- Cools 26 TO-247 thyristors in a mains stabiliser, and helps a copper bar to carry up to 132 A. It is live.
- Four work at a time, two in each half-wave, 35 W each.
- Datum: the plane of four insulating posts at x = ±108, y = ±51, taking 4.2 screws. The earthed back lies 38 behind it; keep 5.5 clear.
- y is vertical. Fan-drawn air rises along it, between part and back.
- Thyristors sit on two faces at y = ±8, M3 screws 19 in front of the datum, pitch 18: x = -117 to 81 on the upper face, -117 to 117 on the lower. A sensor sits at x = 117 on the upper.
- The bar, 14 wide, lies 37 in front, with M4 screws at x = 0, ±36, ±72 and ±108.
- M4 spacers 35 long, at (±72, ±51) and (122, 51), carry a board 41 in front.
- 2,400 a year.

Air rises across the row of thyristors. An extrusion with a rib for that row would have its fins lying across the air too, so I cast the sink with round pins, which let air through either way.

The rib is 16 thick and 31 high. It takes thyristors on both flanks and the bar on its crest, and adds 496 mm² to the current path. A pressure die would leave pores in so thick a rib, so it is gravity-cast in A356. Flanks and crest are milled flat for contact; the lowest 4 mm of the rib stay as cast.

The 6 mm base puts the 35 mm spacers' tops at 41. Behind it stand 200 pins, 30 long, which end 8 from the earthed back. They taper from 7 to 4.4 for draft and give 200 x 537 mm² = 0.11 m². Pins are left out round posts and spacers.

Opposite thyristors share one drilled hole.

The model, in CadQuery:

```python
"""Heat sink."""

import math
import cadquery as cq

SINK_L, SINK_W, SINK_T = 260, 120, 6
RIB_T, RIB_H = 16, 31
RIB_FOOT, RIB_STOCK, SINK_DRAFT = 4, 1.2, 2.5  # the foot stays as cast; flanks and crest are milled
PIN_D, PIN_L, PIN_ROOT, PIN_PITCH, PIN_COUNT = 7, 30, 1.2, 11.5, (22, 10)
RIDGE_L, RIDGE_FROM, RIDGE_PITCH, RIDGE_H, RIDGE_COUNT = 240, 15, 5, 1.5, 6
SINK_POSTS = [(x, y) for x in (-108, 108) for y in (-51, 51)]
BOARD_SPACERS = [(x, y) for x in (-72, 72) for y in (-51, 51)] + [(122, 51)]
CREST_THREAD, CREST_DRILLED, SEAT_THREAD = 11.5, 13.5, 7.5
SEAT_PITCH = 18
CELL_XS = [2 * SEAT_PITCH * k for k in range(-3, 4)]  # a cell is two thyristors side by side
SWITCHES = [(turn, x) for turn, xs in ((0, CELL_XS[:-1]), (180, CELL_XS[1:])) for x in xs]
BYPASS = (180, CELL_XS[0])  # the way round the transformers: two thyristors for one half-wave; a second sink like this has those for the other
SEAT_Z = SINK_T + 13
SEATS = [(turn, x + way * SEAT_PITCH / 2) for turn, x in (*SWITCHES, BYPASS) for way in (-1, 1)]
SENSOR_SEAT = (0, CELL_XS[-1] + SEAT_PITCH / 2)
CLEARANCE = {3: 3.4, 4: 4.5, 5: 5.5, 6: 6.6, 10: 11}


def cast_heat_sink():  # poured in a gravity die, as the solid rib is too thick for a pressure die
    """The casting: a ridged base with round pins toward the wall and a rib toward the board."""
    columns, rows = PIN_COUNT
    grid = [
        ((i - (columns - 1) / 2) * PIN_PITCH, (j - (rows - 1) / 2) * PIN_PITCH)
        for i in range(columns)
        for j in range(rows)
    ]
    kept_free = [(spot, 13) for spot in SINK_POSTS] + [(spot, 7.5) for spot in BOARD_SPACERS]
    draft = math.radians(SINK_DRAFT)
    slope = math.tan(draft)
    foot = RIB_T / 2 + RIB_STOCK + (SINK_T + RIB_H) * slope
    neck = foot - SINK_T * slope
    top = SINK_T + RIB_H + RIB_STOCK
    crest = foot - top * slope

    pin = (
        cq.Workplane("XZ")
        .polyline([
            (0, 0),
            (0, -PIN_L),
            (PIN_D / 2 - PIN_L * slope, -PIN_L),
            (PIN_D / 2 - PIN_ROOT * math.sin(draft), -PIN_ROOT * math.cos(draft)),
            (PIN_D / 2 + PIN_ROOT, 0),
        ])
        .close()
        .revolve(360, (0, 0, 0), (0, 1, 0))
        .val()
    )
    pins = (
        cq.Workplane()
        .pushPoints([p for p in grid if all(math.dist(p, spot) > room for spot, room in kept_free)])
        .eachpoint(lambda loc: pin.moved(loc))
    )
    outline = (
        cq.Workplane()
        .placeSketch(cq.Sketch().rect(SINK_L, SINK_W).vertices().fillet(3))
        .extrude(2 * RIB_H, taper=SINK_DRAFT)
    )
    ridges = (
        cq.Workplane(origin=(0, 0, SINK_T))
        .pushPoints([(0, side * (RIDGE_FROM + (k + 0.5) * RIDGE_PITCH)) for side in (-1, 1) for k in range(RIDGE_COUNT)])
        .rect(RIDGE_L, RIDGE_PITCH - RIDGE_H)
        .extrude(RIDGE_H, taper=30)
    )
    return (
        cq.Workplane("YZ", origin=(-SINK_L / 2, 0, 0))
        .polyline([
            (-SINK_W / 2, 0),
            (SINK_W / 2, 0),
            (SINK_W / 2, SINK_T),
            (neck, SINK_T),
            (crest, top),
            (-crest, top),
            (-neck, SINK_T),
            (-SINK_W / 2, SINK_T),
        ])
        .close()
        .extrude(SINK_L)
        .edges(cq.selectors.BoxSelector((-SINK_L, -foot, SINK_T - 1), (SINK_L, foot, SINK_T + 1)))
        .fillet(3)
        .intersect(outline)
        .union(ridges)
        .union(pins)
    )


milled = (
    cq.Workplane()
    .box(SINK_L, 2 * RIB_T, RIB_H, centered=(True, True, False))
    .cut(cq.Workplane().box(SINK_L, RIB_T, RIB_H - RIB_FOOT, centered=(True, True, False)))
    .translate((0, 0, SINK_T + RIB_FOOT))
)
sink = cast_heat_sink().cut(milled)

# M3, TO-247 seats; opposite seats share a drilled hole
seats = (*SEATS, SENSOR_SEAT)
drilled = sorted({x if turn == 0 else -x for turn, x in seats})
sink = (
    sink.copyWorkplane(cq.Workplane("XZ", origin=(0, -RIB_T / 2, SEAT_Z)))
    .pushPoints([(x, 0) for x in drilled])
    .hole(2.5, RIB_T)
)
for turn, side in ((0, 1), (180, -1)):
    flank = cq.Plane((0, side * RIB_T / 2, SEAT_Z), (side, 0, 0), (0, side, 0))
    sink = (
        sink.copyWorkplane(cq.Workplane(flank))
        .pushPoints([(x, 0) for seat_turn, x in seats if seat_turn == turn])
        .hole(3, SEAT_THREAD)
    )

# M4
crest_spots = [(x, 0) for x in CELL_XS]
sink = (
    sink.copyWorkplane(cq.Workplane(origin=(0, 0, SINK_T + RIB_H)))
    .pushPoints(crest_spots)
    .hole(3.3, CREST_DRILLED)
    .pushPoints(crest_spots)
    .hole(4, CREST_THREAD)
)

sink = (
    sink.copyWorkplane(cq.Workplane(origin=(0, 0, SINK_T)))
    .pushPoints(SINK_POSTS)
    .hole(CLEARANCE[4], SINK_T)
    .pushPoints(BOARD_SPACERS)
    .hole(4, SINK_T)
)

result = sink
```
